Needed: 20,000 a year of the part that carries a lawn mower's wheel axle outside the body, so that the gearbox feels no wheel load.

Heights are from the foot's face, along the axle.
- Foot: on a 2 mm plate, 60 x 70 mm with 7 mm corners, with peg holes of 3.1 mm at (0, ±30.5) and 3.9 mm screws at (±19, ±28). A 46 x 2 mm O-ring seals here.
- Inside the foot: four screw heads reaching 21.3 mm from the axis, 2.2 mm high, and a 22 mm axle collar from 4 to 24 mm.
- Two bearings 12 x 28 x 8 mm, at 24 and 54 mm. The outer one locates the axle.
- Shaft seal 16 x 30 x 7 mm, from 64 to 71 mm.
- The turning hub begins at 74 mm.
- From 40 mm outward it passes a shell opening of 27 mm radius.
- Wheel load: 100 N at 94 mm; kerbs give ten times that. Wet, outdoors.

Bearing seats, seal seat and foot must share one axis, so they belong in one piece. Glass-filled nylon, injection moulded, gives this shape cheaply and doesn't rust. Both bearing seats are bored afterwards, because their fits are a matter of hundredths. The part must first take up the water that it will hold outdoors, 2 to 3%: a 28 mm seat bored dry would swell by about 0.2%, or 0.06 mm, and lose most of its press.

The outer bearing presses in by 0.07 mm against a shoulder. The inner one slides with 0.02 mm of play and stops 0.4 mm short of its shoulder, so the two can't be forced against each other.

The foot opens into a 44 mm bell over the screw heads and the axle's collar, then narrows to a tube with about 3.5 mm of wall round the bearings. Four ribs run from the foot to 42 mm. At the neck, 23 mm up, 100 N x 71 mm on a 35.5 / 28 mm tube gives 2.6 MPa, so a kerb gives 26 MPa even without the ribs.

A kerb tries the foot harder than the neck. 1000 N x 94 mm tips it about its edge and pulls the two far screws, 49 mm from that edge, with 960 N each. Their heads end 5.2 mm outside the bell, where the rebate leaves 2.5 mm of foot. Even spread over a quarter of the bell's rim, 39 mm, that would give about 120 MPa with no rib there, and moist glass-filled nylon bears about 100. So the four ribs point at the four screws: 960 N x 5.2 mm on a rib 2.6 mm thick and 18 mm high gives 35 MPa. The ribs end 1.1 mm short of the screw heads; across that gap the foot is 4 mm thick, and a strip as wide as the head, 7.4 mm, bears about 54 MPa.

Two moulded pegs centre the foot. A rebate 1.5 mm deep squeezes the O-ring by a quarter.

CAD program (CadQuery, mm):

```python
"""Axle housing. Seats for two 6001 bearings and a 16 x 30 x 7 lip seal. Two pegs centre it on the motor plate."""

import math
import cadquery as cq

DRAFT = 1
M4_CLEAR = 4.5
PRESS = 0.07
DRIVE_PAD, DRIVE_BOLTS = (60, 70, 7), [(x, y) for x in (-19, 19) for y in (-28, 28)]
HOUSING_T = 4
HOUSING_L = 72
BELL_D = 44
DOWEL_D, DOWELS = 3, [(0, -30.5), (0, 30.5)]
BEARING_D, BEARING_W, BEARING_Z, BEARING_FLOAT = 28, 8, (24, 54), 0.4  # 6001, from the housing's foot; the inner one slides in its seat, clear of its shoulder
BEARING_SEATS = (BEARING_D + 0.02, BEARING_D - PRESS)
SEAL_D = 30
SEAL_W = 7
FACE_RING = (46, 2)


def turned(*profile):
    """A solid of revolution about z, through (r, z)."""
    return cq.Workplane("XZ").polyline(profile).close().revolve(360, (0, 0, 0), (0, 1, 0))


def pad(w, l, r, height, draft=DRAFT):
    """A block with round corners, w by l at its foot, that narrows upward."""
    outline = cq.Sketch().rect(w, l).vertices().fillet(r)
    return cq.Workplane("XY").placeSketch(outline).extrude(height, taper=draft)


def rib(t, *outline, draft=0.5):
    """A rib in the plane y = 0 with this outline (x, z); it is t thick at the first point's height, its root."""
    xs, zs, root = [x for x, _ in outline], [z for _, z in outline], outline[0][1]
    wedge = (
        cq.Workplane("XY", origin=((min(xs) + max(xs)) / 2, 0, root))
        .rect(max(xs) - min(xs) + 10, t)
        .extrude(max(zs) - root, taper=draft)
    )
    return cq.Workplane("XZ").polyline(outline).close().extrude(t, both=True).intersect(wedge)


loose, seat, bell = BEARING_SEATS[0] / 2, BEARING_SEATS[1] / 2, BELL_D / 2
inner, outer, lip = BEARING_Z[0] + BEARING_W + BEARING_FLOAT, BEARING_Z[1], HOUSING_L - SEAL_W - 1

body = pad(*DRIVE_PAD, HOUSING_T).union(
    turned((0, 0), (bell + 3, 0), (bell + 2.8, 8), (seat + 3.8, 23), (seat + 3.2, HOUSING_L), (0, HOUSING_L))
)

# a rib toward each screw, where a kerb pulls at the foot
screw_rib = rib(2.6, (15, HOUSING_T), (29, HOUSING_T), (28.8, 8), (17, 44), (15, 44))
for x, y in DRIVE_BOLTS:
    body = body.union(screw_rib.rotate((0, 0, 0), (0, 0, 1), math.degrees(math.atan2(y, x))))

bore = turned(
    (0, 0), (bell, 0), (bell - 0.1, 6.5), (seat + 0.8, 21.5), (loose, 23), (loose, inner),
    (seat - 1.3, inner), (seat - 1.6, outer), (seat, outer), (seat, lip - 0.4), (seat + 0.4, lip),
    (SEAL_D / 2 - 0.075, lip), (SEAL_D / 2, HOUSING_L - 1), (SEAL_D / 2 + 0.4, HOUSING_L), (0, HOUSING_L),
)

# Holds a 46 x 2 O-ring by its outside, and squeezes it by a quarter; sunk from z = 0.
face_rebate = cq.Workplane("XY").circle(FACE_RING[0] / 2 + FACE_RING[1] + 0.2).extrude(0.75 * FACE_RING[1])

screw_holes = cq.Workplane("XY").pushPoints(DRIVE_BOLTS).circle(M4_CLEAR / 2).extrude(HOUSING_T)
pegs = cq.Workplane("XY").pushPoints(DOWELS).circle(DOWEL_D / 2).extrude(-1.8).faces("<Z").edges().chamfer(0.4)

result = body.cut(bore).cut(face_rebate).cut(screw_holes).union(pegs)
```
